When a patrol robot bumps into something, this part backs up the plastic skin behind the front safety edge and leads the force into the chassis. The chassis ends in two rails, 20 mm wide and 200 mm between centres, with a cross member across them that ends 38 mm behind their front ends. Measured from those ends and from the rails' top face, the skin's inside stands 61 mm ahead on the centre line and falls back 4 degrees to each side; about 205 mm out it turns to 45 degrees. The safety edge covers heights of 9 to 31 mm, where the skin is upright. The skin may sit 3 mm off from forming, the frame 2 mm from welding, and heat adds 1 mm. The drives can push with 500 N, at any point of the front. Yearly need: 100.

The part has to follow the skin in plan and stand upright behind the safety edge. A laser-cut plate of 3 mm S235 with lips bent up along its front edge does both without a tool, and it can be welded to the rails and coated with them.

There are four lips: two of 168 mm behind the front face and two of 36 mm across the corners. They rise 30 mm from the plate's underside, so they back nearly the whole height of the safety edge. Their faces stay 6 mm behind the skin, which is the sum of the forming, welding and heat errors; the skin touches them only in a bump.

The short lip is the weakest. With 500 N at the edge's middle, 18.5 mm above the plate's mid-plane, 9,250 N mm on 36 × 3²/6 = 54 mm³ gives 171 MPa, below the 235 MPa yield. The plate laps each rail by 30 mm and stops 8 mm short of the cross member.

The part in FreeCAD (millimetres):

```python
"""Nose beam. x points forward, y to the left and z up; the rails' front ends lie at x = 375, their top face at z = 144, and the centre line at y = 0."""

import math
import FreeCAD as App
import Part
from FreeCAD import Vector

Y, Z = Vector(0, 1, 0), Vector(0, 0, 1)


def sin(angle):
    return math.sin(math.radians(angle))


def cos(angle):
    return math.cos(math.radians(angle))


def way(turn):
    """The level direction that is turned from x toward y."""
    return Vector(cos(turn), sin(turn), 0)


def on(point, normal, y, z, inset=0):
    """The place on an upright facet that has the two coordinates given."""
    return Vector((point.dot(normal) - inset - y * normal.y) / normal.x, y, z)


def rounded(corners):
    """A face through corners (u, v) or (u, v, radius)."""
    points = [Vector(c[0], c[1], 0) for c in corners]
    bends = []
    for i, corner in enumerate(corners):
        point = points[i]
        if len(corner) == 2:
            bends.append([point])
            continue
        radius = corner[2]
        a = (points[i - 1] - point).normalize()
        b = (points[(i + 1) % len(points)] - point).normalize()
        half_angle = a.getAngle(b) / 2
        setback = radius / math.tan(half_angle)
        middle = point + (a + b).normalize() * (radius / math.sin(half_angle) - radius)
        bends.append([point + a * setback, middle, point + b * setback])
    edges = []
    for bend, following in zip(bends, bends[1:] + bends[:1]):
        if len(bend) == 3:
            edges.append(Part.Arc(*bend).toShape())
        edges.append(Part.LineSegment(bend[-1], following[0]).toShape())
    return Part.Face(Part.Wire(edges))


def strip(reach, height, thickness):
    """The section of sheet that is bent upward, with an inner radius of one thickness."""
    return rounded([
        (-reach, 0), (0, 0, 2 * thickness), (0, height),
        (-thickness, height), (-thickness, thickness, thickness), (-reach, thickness),
    ])


WALL = 3.5  # formed ABS
HALF_LENGTH = 440
BELT = 180
NOSE = (Vector(HALF_LENGTH, 0, BELT), 4)
NOSE_CORNER = (Vector(406, 226, BELT), 45)
DECK_Z, DECK_T, STEEL = 90, 4, 3
DECK_TOP = DECK_Z + DECK_T
RAIL = (750, 20, 50)
RAIL_Y = 100
RAIL_TOP = DECK_TOP + RAIL[2]
BEAM_ROOT, BEAM_NOTCH, BEAM_TOP, BEAM_GAP = 345, (388, 48), 174, 6  # the gap between lips and shells takes 3 of forming, 2 of welding and 1 of heat
BEAM_LIPS = ((NOSE, 20, 168), (NOSE_CORNER, 208, 36))  # facet, y of the inner end, length

reach, lips, rim = 3 * STEEL, [], []
for (point, turn), y, length in BEAM_LIPS:
    out, along = way(turn), way(turn + 90)
    start = on(point, out, y=y, z=RAIL_TOP, inset=WALL + BEAM_GAP)
    lip = strip(reach, BEAM_TOP - RAIL_TOP, STEEL)
    lip.Placement = App.Placement(start, App.Rotation(out, Z, out.cross(Z), "XYZ"))
    lips.append(lip.extrude(along * length))
    for step in (0, length):
        corner = start - out * reach + along * step
        rim.append((corner.x, corner.y))
root = [(BEAM_ROOT, RAIL_Y + RAIL[1]), (BEAM_ROOT, BEAM_NOTCH[1]), (BEAM_NOTCH[0], BEAM_NOTCH[1], 5)]

plate = rounded([(rim[0][0], 0), *rim, *root, (BEAM_NOTCH[0], 0)])
plate.translate(Z * RAIL_TOP)
half = plate.extrude(Z * STEEL).multiFuse(lips).removeSplitter()

result = half.fuse(half.mirror(Vector(0, 0, 0), Y)).removeSplitter()
Part.show(result)
```
